Design the piece that holds one end of a hobby servo on a deck. The servo lies on its side, and each of its two ears needs one; the same piece should serve both ends. With three servos in a robot and three robots a year, that makes 18.

Datum: the ear's underside is y = 0, the deck's top is z = 0, and x = 0 is the line of the ear's holes.
- The ear is 2.5 mm thick, with 4.4 mm holes at z = 5 and z = 15. The servo is 20 mm wide, so it rests on the deck.
- The servo's case runs past the ear on the piece's side, 4.55 mm from x = 0.
- The deck is 5 mm sheet, cut to suit whatever you need. It is reached from below only.
- The stalled servo gives 0.54 N m, with the ears' holes 49.5 mm apart.
- One person assembles it, with no free hand for a spanner.

The stalled servo pulls each ear up or down with 0.54 / 0.0495 = 11 N. A simple angle, 8.8 mm wide and 4.5 mm thick, carries that: 11 N on a 12.5 mm lever is 138 N mm, about 12 MPa at the foot's screw, where the hole and the nut's pocket weaken it most. The width of 8.8 mm leaves 0.15 mm to the case whichever end it serves.

I print it in PLA on its side, so every layer runs round the corner and the pull does not peel layers apart. A 4 mm fillet fills the corner.

The spare hand is replaced by nut pockets, one in the upright at z = 15 and one in the foot. Each is 5.7 mm across flats, with four small ribs that bring it to 5.4 mm, so a 5.5 mm nut presses in and stays while its screw starts.

A 5 mm square peg, 3 mm long, drops into the deck and sets the bracket before the screw is tight. It is flush with the side that lies on the printer's bed, so it needs no support.

The model, in OpenSCAD:

```openscad
// Servo bracket. An angle: the face y = 0 bears on the servo's ear, z = 0 on the deck.

$fn = 96;

M3_PRINTED = 3.4;                     // clearance hole in printed pieces
NUT_AF = 5.5;                         // ISO 4032
NUT_H = 2.4;
SERVO_W = 20;
EAR_ACROSS = 10;
BRACKET_W = 8.8;
BRACKET_T = 4.5;
BRACKET_FOOT = 18;
BRACKET_FILLET = 4;
FOOT_HOLE = 12.5;                     // from the face that bears on the ear
NUT_POCKET_AF = NUT_AF + 0.2;         // the flats only keep the nut from turning
NUT_RIB_W = 0.9;                      // the nut is pressed in on four crush ribs, and stays while its screw starts
NUT_RIB_H = 0.15;
PEG_W = 5;                            // a square peg under the foot sets the bracket in the deck
PEG_H = 3;
PEG_CORNER_R = 1;
PEG_AT = [(PEG_W - BRACKET_W) / 2, PEG_W / 2];   // flush with the side that lies on the printer's bed
EAR_SCREW_Z = (SERVO_W + EAR_ACROSS) / 2;
EDGE = 0.5;                           // half the radius on the upright's top edges
LEAD_IN = 0.4;                        // the chamfer at the pockets' mouths and the peg's tip
SIDES = [-1, 1];
eps = 0.01;

function hexagon_r(across_flats) = across_flats / 2 / cos(30);

// On the four flats of a nut's pocket that stand slanted on the printer; its mouth is z = 0, and each rib runs out in a ramp under it.
module nut_ribs() {
    wall = NUT_POCKET_AF / 2 + NUT_RIB_H;
    crest = NUT_POCKET_AF / 2 - NUT_RIB_H;
    for (side = SIDES, turn = [0, 180])
        rotate(30 * side + turn)
            rotate([90, 0, 0])
                linear_extrude(NUT_RIB_W, center = true)
                    polygon([[crest, -NUT_H - eps], [wall, -NUT_H - eps], [wall, -LEAD_IN], [crest, -2 * LEAD_IN]]);
}

// A screw's hole and its nut's pocket, down from a mouth at z = 0.
module nut_seat() {
    difference() {
        union() {
            translate([0, 0, -NUT_H])
                cylinder(r = hexagon_r(NUT_POCKET_AF), h = NUT_H + eps, $fn = 6);
            translate([0, 0, -LEAD_IN])
                cylinder(r1 = hexagon_r(NUT_POCKET_AF), r2 = hexagon_r(NUT_POCKET_AF + 2 * (LEAD_IN + eps)),
                         h = LEAD_IN + eps, $fn = 6);
        }
        nut_ribs();
    }
    translate([0, 0, -BRACKET_T - eps])
        cylinder(d = M3_PRINTED, h = BRACKET_T + eps);
}

module side_profile() {
    square([BRACKET_FOOT, BRACKET_T]);
    hull() {
        square(BRACKET_T);
        for (y = [2 * EDGE, BRACKET_T - 2 * EDGE])
            translate([y, SERVO_W - 2 * EDGE])
                circle(2 * EDGE);
    }
    difference() {
        translate([BRACKET_T - eps, BRACKET_T - eps])
            square(BRACKET_FILLET + eps);
        translate([BRACKET_T + BRACKET_FILLET, BRACKET_T + BRACKET_FILLET])
            circle(BRACKET_FILLET);
    }
}

module peg_profile() {
    hull() {
        square([PEG_W, PEG_W - PEG_CORNER_R], center = true);
        square([PEG_W - PEG_CORNER_R, PEG_W], center = true);
    }
}

module peg() {
    hull() {
        translate([0, 0, -PEG_H + LEAD_IN])
            linear_extrude(PEG_H - LEAD_IN + eps)
                peg_profile();
        translate([0, 0, -PEG_H])
            linear_extrude(PEG_H)
                offset(delta = -LEAD_IN)
                    peg_profile();
    }
}

difference() {
    rotate([90, 0, 90])
        linear_extrude(BRACKET_W, center = true)
            side_profile();
    translate([0, BRACKET_T, EAR_SCREW_Z])
        rotate([-90, -90, 0])
            nut_seat();
    translate([0, FOOT_HOLE, BRACKET_T])
        rotate(90)
            nut_seat();
}
translate(PEG_AT)
    peg();
```
